First rotor of a two-stage 92 mm fan. Datum: the open end of the motor's steel rotor cup, on the axis, z toward the air intake, in mm.
- The cup is 37 across and 22.3 long. Its closed end has a recess 12 across and 1.3 deep, and three M2.5 threads on a 22 circle; screw heads are 0.8 high.
- The throat is 88.3 across at z 0 and widens by 0.6° a side. The frame ends at z 25.3, and nothing may stand out.
- Behind z 0 lie a fixed hub, 42 across, and three struts.
- 10,000 rpm, with up to 24 W at the motor. The fan must pass 27 l/s. This rotor turns anticlockwise, seen from the air intake; a second one behind turns the other way.
- It must stay centred as motor and air (up to 40 °C) warm it.
- UL 94 V-0.
- 100,000 a year.

Five blades share no factor with the three struts, so they do not all pass a strut at once. Each blade is 14 mm high and wraps 48° of its 72° share. Seen along the axis the blades do not overlap, so a plain two-plate mould can open between them.

The material is PBT-GF30 V0. A blade weighs about 1.7 g and pulls 0.0017 x 0.033 x 1,047² = 61 N at 10,000 rpm. Over a root of some 42 mm² that is 1.5 MPa.

The tips run at 86.9 mm, 0.7 to 0.8 mm from the throat.

A plastic bore pressed on the steel cup would loosen when warm. The bore therefore clears the cup by 0.25 mm or more, and a spigot of 11.96 mm enters the recess in the cup's end. Plastic grows more than steel, so warmth tightens it. Three screws clamp the end wall, which is 2 mm thick and keeps their heads inside the frame. The hub's nose is rounded by 3 mm.

The part in FreeCAD (millimetres):

```python
"""Front impeller. The open end of the rotor cup, z 0 in the brief, lies at z = 12.7 here; z points to the air intake in both."""

import FreeCAD as App
import Part
from FreeCAD import Vector
from math import cos, radians, sin

STAGE = 38
WALL = 2
HUB_D = 42
CUP_D = 37
CUP_Z = (12.7, 35)
SPIGOT_D = 12
SPIGOT_H = 1
DRIVE_PCD = 22
M25_CLEAR = 2.9
TIP_D, NOSE_R, SWEEP, CAMBER, BLADE_ROOT, BLADE_TIP = 86.9, 3, 10, 0.25, 3, 4   # blade widths round the circle
FRONT_BLADES = (5, 14, 48)

AXIS = Vector(0, 0, 1)


def polygon(points):
    """A closed wire through (x, y, z) points."""
    corners = [Vector(*p) for p in points]
    return Part.makePolygon(corners + corners[:1])


def turned(points):
    """A solid of revolution about z from (radius, z) points."""
    return Part.Face(polygon([(r, 0, z) for r, z in points])).revolve(Vector(), AXIS, 360)


def round_rim(solid, z, radius):
    """Fillets the widest circular edge at level z."""
    circles = [e for e in solid.Edges if isinstance(e.Curve, Part.Circle) and abs(e.Curve.Center.z - z) < 1e-4]
    return solid.makeFillet(radius, [max(circles, key=lambda e: e.Curve.Radius)])


def loft(sections):
    """A smooth solid through the sections."""
    return Part.makeLoft(sections, True, False, False, 8)


def blade_sections(height, wrap):
    """Level and angle; the blade is flattest at its leading edge."""
    for f in (0, 0.25, 0.5, 0.75, 1):
        yield CUP_Z[0] + f * height, wrap * f - abs(wrap) * CAMBER * f * (1 - f)


def blade_point(r, angle, aside=0):
    a = radians(angle + SWEEP * (r - HUB_D / 2) / (TIP_D - HUB_D) * 2) + aside / r
    return r * cos(a), r * sin(a)


def under_blade(height, wrap, reach):
    """The room between a blade and the skirt's plane, closed by a wall that shifts 5 degrees round the axis over the blade's height."""
    way, root = (1 if wrap > 0 else -1), HUB_D / 2 - 1
    sections = []
    for z, angle in blade_sections(height, wrap):
        back = wrap + way * (2 + 5 * (1 - (z - CUP_Z[0]) / height))
        corners = [(root, angle), (TIP_D / 2 + 1, angle), (reach, angle), (reach + 6, (angle + back) / 2), (reach, back), (root, back)]
        sections.append(polygon([(*blade_point(*c), z) for c in corners]))
    return loft(sections)


def make_impeller(count, height, wrap):
    (skirt, top), root, tip = CUP_Z, HUB_D / 2 - 1, TIP_D / 2 + 1
    sections = []
    for z, angle in blade_sections(height, wrap):
        corners = (root, -BLADE_ROOT), (tip, -BLADE_TIP), (tip, BLADE_TIP), (root, BLADE_ROOT)
        sections.append(polygon([(*blade_point(r, angle, w / 2), z) for r, w in corners]))
    # its plan leaves a land on both edges
    corners = (root, 0), (tip, 0), (2 * tip, wrap / 2), (tip, wrap), (root, wrap)
    plan = Part.Face(polygon([(*blade_point(*c), 0) for c in corners])).extrude(Vector(0, 0, STAGE))
    plan = plan.common(Part.makeCylinder(TIP_D / 2, STAGE))
    blade = loft(sections).common(plan)

    # under a blade the hub's draft runs the other way
    pad = under_blade(height, wrap, TIP_D / 2 + 6).common(
        turned([(0, skirt), (HUB_D / 2 + 0.1, skirt), (HUB_D / 2 + 0.4, top), (0, top)])
    )

    impeller = turned([(0, skirt), (HUB_D / 2, skirt), (HUB_D / 2 - 0.45, top + WALL), (0, top + WALL)])
    impeller = round_rim(impeller, top + WALL, NOSE_R)
    for part in (blade, pad):
        for i in range(count):
            impeller = impeller.fuse(part.rotated(Vector(), AXIS, i * 360 / count))
    return impeller.cut(impeller_bore()).removeSplitter()


def impeller_bore():
    """Clears the rotor cup. A spigot, which warmth only tightens, centres it in the cup's end, and three screws clamp it there."""
    (skirt, top), spigot = CUP_Z, SPIGOT_D / 2 - 0.02
    hollow = turned([(0, skirt), (CUP_D / 2 + 0.55, skirt), (CUP_D / 2 + 0.25, top), (spigot, top),
                     (spigot, top - SPIGOT_H + 0.3), (spigot - 0.3, top - SPIGOT_H), (0, top - SPIGOT_H)])
    hollow = round_rim(hollow, top, 1)
    screw = Part.makeCylinder(M25_CLEAR / 2, WALL, Vector(DRIVE_PCD / 2, 0, top))
    for i in range(3):
        hollow = hollow.fuse(screw.rotated(Vector(), AXIS, i * 120))
    return hollow


result = make_impeller(*FRONT_BLADES)
Part.show(result)
```
